An open window stays put because a carriage drags in its track. Design the piece that rubs on the track's floor. It travels with the carriage; two per window, 120,000 a year.

Heights are from the track's floor. The track is steel, 16.18 mm wide inside with 1 mm corners. The carriage is a brass plate 46 x 14 mm, with its underside at 1.28 mm. A hollow in that underside is 41.2 x 11.2 mm at its mouth and narrows at 45 degrees to 38 x 8 mm, 1.6 mm up.

A leaf spring, 24 x 9.5 x 0.61 mm, lies between the two. A screw in the carriage pushes its middle down 0.4 mm over a free span of 20 mm, with 83 N. The leaf must not wander. At full opening the piece's end hits a steel stop 1.9 mm high and 14 mm wide, with 150 N behind it. Rain may reach it.

The spring needs supporting at its ends and room to bend in the middle, so the piece is a shallow tray with a window in its floor. It is injection moulded in acetal (POM), which slides dry on steel and swells little in the rain.

The floor is 1 mm thick. Its window is 20 x 11 mm, so the leaf rests on 2 mm at each end and bends into the opening. Two ribs, 24.4 mm apart, keep it there lengthwise; they are 8 mm wide and 1 mm high and reach up into the carriage's hollow, whose edges hold the leaf sideways.

A rim round the carriage takes the tray along. It is 0.8 mm thick at the sides, and the tray's 15.8 mm width leaves 0.19 mm to each wall of the track. That is too little for nylon in the rain: PA6 soaked through grows by 2.5 to 3%, here 0.40 to 0.47 mm, and the two gaps give 0.38 mm, so a tray of PA6 could bind. A narrower tray is no cure: the carriage has a ridge on top, 11.2 mm wide, which runs in the track's 11.8 mm mouth with 0.3 mm on each side. Sides 0.8 mm thick let the carriage stray 0.29 mm; thinner ones would let the ridge scrape along the mouth's edges. So the cure is the material: acetal soaked through grows by less than 1%, here less than 0.16 mm, and at least 0.22 mm of the two gaps is left. If it drags less than PA6, the carriage's screw can be turned in a little further.

At the ends the rim is 1.4 mm thick. There it is squeezed between carriage and stop over 0.62 mm of height: 150 / (12 x 0.62) = 20 MPa, which acetal bears.

The part in CadQuery (millimetres):

```python
"""Friction pad. An acetal tray round the carriage (here the slider) that rubs on the track's floor; the leaf bridges its window, between two ribs.

z = 0 is the track's outer face; the floor, from which the brief counts heights, is at z = TRACK_T."""

import cadquery as cq

TRACK_T = 0.91
TRACK_R = 1
SLIDER = 30
SHOE_W = 15.8
SHOE_T = 2.8
SHOE_END = 9.5
SLIDER_L = 46
SLIDER_W = 14
RIDGE_W = 8
PAD_T = 1
PAD_RIM = 2.2
LEAF_L = 24
LEAF_W = 9.5
LEAF_SPAN = 20
SHOE_MID = TRACK_T + SHOE_T / 2
LEAF_LEVEL = TRACK_T + PAD_T


def shoe(x0, x1):
    """The tray's blank, with its long edges rounded like the track's corners; its top is cut off below."""
    return (
        cq.Workplane("YZ", origin=(x0, 0, SHOE_MID))
        .rect(SHOE_W, SHOE_T)
        .extrude(x1 - x0)
        .edges("|X")
        .fillet(TRACK_R)
    )


above_rim = (
    cq.Workplane("XY", origin=(0, 0, TRACK_T + PAD_RIM))
    .rect(SLIDER + 2 * SHOE_END + 2, SHOE_W + 2)
    .extrude(SHOE_T)
)
pocket = (
    cq.Workplane("XY", origin=(0, 0, LEAF_LEVEL))
    .rect(SLIDER_L + 0.2, SLIDER_W + 0.2)
    .extrude(PAD_RIM)
    .edges("|Z")
    .fillet(1)
)
ribs = (
    cq.Workplane("XY", origin=(0, 0, LEAF_LEVEL))
    .rarray(LEAF_L + 0.4 + PAD_T, 1, 2, 1)
    .rect(PAD_T, RIDGE_W)
    .extrude(PAD_T)
)
window = (
    cq.Workplane("XY")
    .rect(LEAF_SPAN, LEAF_W + 1.5)
    .extrude(LEAF_LEVEL)
    .edges("|Z")
    .fillet(0.5)
)

result = (
    shoe(-SLIDER / 2 - SHOE_END, SLIDER / 2 + SHOE_END)
    .cut(above_rim)
    .cut(pocket)
    .union(ribs)
    .cut(window)
)
```
